The first gear of a small servo sits on the motor shaft and drives a steel wheel. Heights are from the motor's front face.

- Shaft: 2 mm, end at 4.6 mm, with a knurled end 2.03 mm over the crests.
- Driven wheel: 48 teeth, module 0.3, 20°, profile shift -0.3, on an axis 9 mm away, between heights 3.4 and 4.4 mm. The reduction is 4:1.
- Room: a bore 5.02 mm across, open toward the wheel and closed at 4.8 mm. The motor's nose fills the first 1 mm.
- Load: 13.3 mN m at stall, speeds up to 24,800 rpm, both directions, in grease.
- Quantity: 20,000 a year, at low cost.

A 4:1 reduction against 48 teeth means 12 teeth. With so few, a profile shift of +0.3 thickens the roots, matches the wheel's -0.3 and keeps the 9 mm centres.

At stall the tooth force is 0.0133 / 0.0018 = 7.4 N. Over the wheel's 1 mm face the flank pressure is about 437 x √(7.4 / 3.6 x 1.25) = 700 MPa. 42CrMo4 as sold bears some 750 MPa, so the pinion is turned and hobbed and needs no hardening. The margin at stall is small.

The tips are 4.38 mm across, 0.32 mm clear of the bore. The pinion is 2.1 mm long, about twice the wheel's width, so that the knurl has more length to grip. The bore is a plain 2 mm, and the knurl's crests bite into it. A 0.1 mm lead-in at both ends lets it start straight on the shaft.

The part in CadQuery (millimetres):

```python
"""Motor pinion. z = 0 is its lower end, 2.5 mm above the motor's front face."""

from math import acos, asin, cos, hypot, pi, radians, sin, sqrt, tan
import cadquery as cq


class Gear:
    def __init__(self, module, teeth, shift, face, backlash):
        self.module = module
        self.teeth = teeth
        self.shift = shift
        self.face = face
        self.backlash = backlash


MOTOR_PINION = Gear(0.3, 12, 0.3, 2.1, 0.05)
PRESSURE_ANGLE, ROOT_FILLET = 20, 0.38  # the fillet in modules
MOTOR_SHAFT = 2


def tip_d(gear):
    return gear.module * (gear.teeth + 2 + 2 * gear.shift)


def root_d(gear):
    return tip_d(gear) - 4.5 * gear.module


def toothed(gear):
    """Outline of an involute spur gear with filleted roots, with a tooth on +x."""
    alpha, pitch = radians(PRESSURE_ANGLE), 2 * pi / gear.teeth
    base = gear.module * gear.teeth / 2 * cos(alpha)
    root, tip, blend = root_d(gear) / 2, tip_d(gear) / 2, ROOT_FILLET * gear.module
    thickness = gear.module * (pi / 2 + 2 * gear.shift * tan(alpha)) - gear.backlash / 2

    def half(r):
        roll = acos(min(base / r, 1))
        return thickness / (gear.module * gear.teeth) + tan(alpha) - alpha - tan(roll) + roll

    def point(r, angle):
        return r * cos(angle), r * sin(angle)

    # The fillet meets the flank at the radius foot, and the root circle at the angle toe from the tooth's middle.
    foot = sqrt((root + blend) ** 2 - blend**2)
    toe = half(base) + asin(blend / (root + blend))
    if foot > base:
        foot = hypot(base, sqrt((root + blend) ** 2 - base**2) - blend)
        toe = half(root + blend) + blend / base
    start = max(foot, base)

    outline = cq.Workplane("XY").moveTo(*point(root, -toe))
    for k in range(gear.teeth):
        rising, falling = [
            [point(r, k * pitch + side * half(r)) for r in (foot, start, (start + tip) / 2, tip)]
            for side in (-1, 1)
        ]
        outline = outline.radiusArc(rising[0], blend)
        if start > foot:
            outline = outline.lineTo(*rising[1])
        outline = (
            outline.threePointArc(rising[2], rising[3])
            .radiusArc(falling[3], -tip)
            .threePointArc(falling[2], falling[1])
        )
        if start > foot:
            outline = outline.lineTo(*falling[0])
        outline = outline.radiusArc(point(root, k * pitch + toe), blend).radiusArc(
            point(root, (k + 1) * pitch - toe), -root
        )
    return outline.close()


def half_section(*points):
    """A closed outline of (radius, z) corners, to be revolved about z."""
    return cq.Workplane("XZ").polyline(points).close()


def bore_section(d, z0, z1, lead):
    """Half section of a through bore with a lead-in at each end."""
    r = d / 2
    return half_section((0, z0), (r + lead, z0), (r, z0 + lead), (r, z1 - lead), (r + lead, z1), (0, z1))


bore = bore_section(MOTOR_SHAFT, 0, MOTOR_PINION.face, 0.1).revolve(360, (0, 0, 0), (0, 1, 0))

result = toothed(MOTOR_PINION).extrude(MOTOR_PINION.face).cut(bore)
```
